- Carries two landing legs, one at each end, under a drone's hub. Datum: beam centre at the hub's underside; x along the beam, y across.
- Hub: M3 screws at (±39.4, -7.3) and (±64.6, 7.2). Dowels of 3 mm stand 1.5 mm proud at (±43.3, -5.1) and (±60.7, 4.9).
- Leg sockets: tongues 26.8 mm wide and 14 mm high, each held by M4 cross bolts at x = ±147 and ±179, 8.5 mm below the hub.
- A cable tie, 3.6 x 1.2 mm, runs along x under the hub for 25 mm, centred.
- On the -y side, a 6.35 mm antenna jack at x = -130, 14 mm down. On the +y side, ties hold 5 mm battery leads at x = ±58, 8 mm down.
- Landing: 52.5 N upward at x = ±428.
- Crews lift the aircraft by it. 60 a year.

A channel open downward suits all the neighbours: its back lies flat on the hub, and the tongues slide in between its flanges. Stock 6063-T6 channel, 30 x 25 x 1.5 mm, leaves 27 mm inside for the 26.8 mm tongue.

At the outermost hub screw the moment is 52.5 x 363 = 19.1 N m. With the hole taken off, that is about 43 MPa, and about 45 MPa at the slot in the middle, low for this alloy. The cross bolts sit 8.5 mm down, almost on the neutral axis, so their holes cost little strength.

The 1.5 mm back is as thick as the dowels stand proud, so they locate the beam without sticking through. A 32 x 8 mm slot clears the cable tie. Paired 3.4 mm holes in one flange take the lead ties, and a 6.5 mm hole in the other takes the antenna.

It is sawn a little long. The mill then brings it to 388 mm and breaks the end edges by 0.3 mm for the hands that lift it.

CAD program (FreeCAD, mm):

```python
"""Leg beam."""

import FreeCAD as App
import Part
from FreeCAD import Vector

M3_CLEAR, M4_CLEAR = 3.4, 4.5
EDGE_BREAK = 0.3  # round the ends of the channels, where a hand carries the aircraft
ARM_ANGLES = [60, 0, 300, 240, 180, 120]  # rotors 1 to 6, clockwise from the nose
PEG_HOLE = 3.1
DOWEL_PITCH = 20
CLAMP_PITCH = 29
ROOT_CLAMP_R = (52, 104)
SLIT_SIDES = [1, 1, -1] * 2  # of each arm's inner clamp, where nothing stands over its screw; the outer one is slit on the other side
SMALL_TIE = (2.5, 1)
PIGTAIL_D = 5
PIGTAIL_TIE_X, PIGTAIL_DROP = 58, 8  # ties through the rear leg beam's inner flange keep a pull off the solder
WHIP_X = -130
WHIP_DROP = 14
SMA_HOLE = 6.5
LEG_Y = 90
BEAM_L, BEAM_W, BEAM_H, BEAM_WALL, BEAM_SLOT = 388, 30, 25, 1.5, (32, 8)
SOCKET_BOLTS_X, SOCKET_BOLT_DROP = (147, 179), 8.5  # below the beam's back
Y, Z = Vector(0, 1, 0), Vector(0, 0, 1)


def turned(point, angle):
    """A point of the plan, turned about the upright axis."""
    v = App.Rotation(Z, angle).multVec(Vector(point[0], point[1], 0))
    return v.x, v.y


def square(pitch_x, pitch_y=None):
    return [(i * pitch_x / 2, j * (pitch_y or pitch_x) / 2) for i in (-1, 1) for j in (-1, 1)]


def clamp_spots(*asides):
    """Points of the plan that lie so far from each root clamp's middle, toward its slit."""
    return [turned((r, side * aside), a) for r, a, side in CLAMP_STATIONS for aside in asides]


CLAMP_STATIONS = [(r, a, way * side) for r, way in zip(ROOT_CLAMP_R, (1, -1)) for a, side in zip(ARM_ANGLES, SLIT_SIDES)]
HUB_BOLTS, HUB_DOWELS = clamp_spots(-CLAMP_PITCH / 2, CLAMP_PITCH / 2), clamp_spots(-DOWEL_PITCH / 2, DOWEL_PITCH / 2)
BEAM_BOLTS, BEAM_DOWELS = ([(x, y) for side in (-1, 1) for x, y in spots if abs(y - side * LEG_Y) < BEAM_W / 2] for spots in (HUB_BOLTS, HUB_DOWELS))


def channel(length, width, height, wall):
    """A channel along x with its back on z = 0, open downward."""
    inner = width - 2 * wall
    bar = Part.makeBox(length, width, height, Vector(-length / 2, -width / 2, -height))
    bar = bar.cut(Part.makeBox(length, inner, height, Vector(-length / 2, -inner / 2, -wall - height)))
    ends = [e for e in bar.Edges if abs(e.CenterOfMass.x) > length / 2 - 0.01]
    return bar.makeChamfer(EDGE_BREAK, ends)


def slot(length, width, height, z):
    """An upright prism with round ends, length overall along x, standing on z."""
    r = width / 2
    x = length / 2 - r
    a, b, c, d = Vector(-x, -r, z), Vector(x, -r, z), Vector(x, r, z), Vector(-x, r, z)
    outline = Part.Wire([
        Part.LineSegment(a, b).toShape(),
        Part.Arc(b, Vector(x + r, 0, z), c).toShape(),
        Part.LineSegment(c, d).toShape(),
        Part.Arc(d, Vector(-x - r, 0, z), a).toShape(),
    ])
    return Part.Face(outline).extrude(Vector(0, 0, height))


BEAM_HOLES, BEAM_DOWEL_HOLES = ([(x, y + LEG_Y) for x, y in spots if y < 0] for spots in (BEAM_BOLTS, BEAM_DOWELS))
BEAM_CROSS_X = [side * x for side in (-1, 1) for x in SOCKET_BOLTS_X]
BEAM_TIE_HOLES = [(x, z - PIGTAIL_DROP) for x, z in square(2 * PIGTAIL_TIE_X, PIGTAIL_D + SMALL_TIE[1])]

beam = channel(BEAM_L, BEAM_W, BEAM_H, BEAM_WALL)
cuts = [slot(*BEAM_SLOT, BEAM_WALL, -BEAM_WALL)]  # room for a speed controller's tie
cuts += [Part.makeCylinder(M3_CLEAR / 2, BEAM_WALL, Vector(x, y, -BEAM_WALL)) for x, y in BEAM_HOLES]
cuts += [Part.makeCylinder(PEG_HOLE / 2, BEAM_WALL, Vector(x, y, -BEAM_WALL)) for x, y in BEAM_DOWEL_HOLES]
cuts += [Part.makeCylinder(M4_CLEAR / 2, BEAM_W, Vector(x, -BEAM_W / 2, -SOCKET_BOLT_DROP), Y) for x in BEAM_CROSS_X]
cuts.append(Part.makeCylinder(SMA_HOLE / 2, BEAM_WALL, Vector(WHIP_X, -BEAM_W / 2, -WHIP_DROP), Y))
cuts += [Part.makeCylinder(M3_CLEAR / 2, BEAM_WALL, Vector(x, BEAM_W / 2 - BEAM_WALL, z), Y) for x, z in BEAM_TIE_HOLES]

result = beam.cut(cuts).removeSplitter()
Part.show(result)
```
